When a layer of bottles is pushed across a table, the front row may tip forward. A wall that travels 10 mm ahead of it shall prevent that. Take the wall's rear plane and the level on which the bottles stand as datums.

- Bottles: 61 mm across, straight up to 125 mm, then tapering. The layer is 1190 mm wide.
- Side rails stand 1220 mm apart.
- An air cylinder lifts the wall by 200 mm. Its M12 x 1.25 stud points down, 245 mm ahead of the plane. Two 20 mm guide rods with M10 threads stand 250 mm to each side of it. With the wall down, stud shoulder and rods end 99 mm up.
- With the wall raised, a cross beam lies 280 mm ahead of the plane.
- A leaning row presses with up to 200 N.

The wall touches new glass in a damp hall. Six a year.

One folded sheet gives both the wall and its mounting. I choose 3 mm stainless 304: it needs no paint that glass could chip, and it stands the damp.

The lower flange lies under the rods' ends, so the wall begins 96 mm up. Its face is 60 mm high. Above the lower bend it is flat from about 104 mm, and so meets the bottles' straight bodies below 125 mm. A 25 mm lip, folded away from the glass, stiffens the top edge.

The flange is 275 mm deep. It reaches 30 mm past the rods' axes and stays 5 mm short of the beam. It has a 12.5 mm hole for the stud and two of 11 mm for the rods' screws.

At 1180 mm long, the wall reaches every bottle in the row and clears each rail by 20 mm. 200 N at half height bends the sheet at the fold with only about 3 MPa. The sheet is laser-cut and folded, with no tooling.

CAD program (build123d, mm):

```python
"""Stop wall. x points ahead from its rear plane, y up from its underside, which lies 96 over the bottles' level when the wall is down, and z along it from its middle."""

from collections import namedtuple
from build123d import *

CLEAR = {3: 3.4, 4: 4.5, 5: 5.5, 6: 6.6, 8: 9, 10: 11, 12: 13.5, 16: 17.5, 20: 22}  # ISO 273 clearance holes
BEND = 1.5  # inside bend radius, in thicknesses
Barrel = namedtuple("Barrel", "bore side length cap screws thread collar nose rod reach stud stud_pitch stud_l")  # ISO 15552
BORE_40 = Barrel(40, 54, 105, 33, 38, 6, 35, 21, 16, 30, 12, 1.25, 24)
PALLET_W = 800
BAR_HALF = 590
PUSHER_Y = -520
STOP_WALL_Y = PUSHER_Y + PALLET_W + 10
STOP_WALL_H = 60
STOP_WALL_T = 3
WALL_AXIS_Y = 535
WALL_RODS = 250
X, Y, Z = Vector(1, 0, 0), Vector(0, 1, 0), Vector(0, 0, 1)


def at(x, y, z, up=Z, along=None):
    """A place: the piece's z points up, and its x along."""
    return Plane((x, y, z), x_dir=along or (Y * up.X if abs(up.X) > 0.999 else X), z_dir=up).location


def holes(d, points, face=Location(), depth=None):
    """Round holes at points of a face. A hole of a thread's own diameter is tapped."""
    with Locations(*[face * Pos(*p) for p in points]):
        Hole(d / 2, depth)


def folded(t, *corners):
    """The section of a folded sheet. The corners follow one face, and the metal lies to their left."""
    points = [Vector(*c) for c in corners]
    ways = [(b - a).normalized() for a, b in zip(points, points[1:])]
    lefts = [Z.cross(w) for w in (ways[0], *ways, ways[-1])]
    backs = [p + (a + b) * (t / (1 + a.dot(b))) for p, a, b in zip(points, lefts, lefts[1:])]
    with BuildSketch() as section:
        with BuildLine():
            Polyline(*points, *backs[::-1], close=True)
        make_face()
        for p, q, before, after in zip(points[1:], backs[1:], ways, ways[1:]):
            outer, inner = (p, q) if before.cross(after).Z > 0 else (q, p)
            fillet(section.vertices().sort_by_distance(outer)[0], (BEND + 1) * t)
            fillet(section.vertices().sort_by_distance(inner)[0], BEND * t)
    return section.sketch


def rise(sketch, length, start=0, mode=Mode.ADD):
    """Extrudes a sketch along +z."""
    extrude(Pos(0, 0, start) * sketch, amount=length, dir=Z, mode=mode)


def rod_seat(size, rods, face=Location()):
    """The holes for the piston rod's stud and the bolts of two guide rods."""
    holes(size.stud + 0.5, [(0, 0)], face)
    holes(CLEAR[10], [(-rods, 0), (rods, 0)], face)


# Comes down once the pusher has met the layer, and runs close ahead of the front row so that no bottle tips; its face lies on x = 0
axis = WALL_AXIS_Y - STOP_WALL_Y
with BuildPart() as sheet:
    rise(folded(STOP_WALL_T, (25, STOP_WALL_H), (0, STOP_WALL_H), (0, 0), (axis + 30, 0)), 2 * BAR_HALF, -BAR_HALF)
    rod_seat(BORE_40, WALL_RODS, at(axis, 0, 0, up=Y, along=Z))

result = sheet.part
```
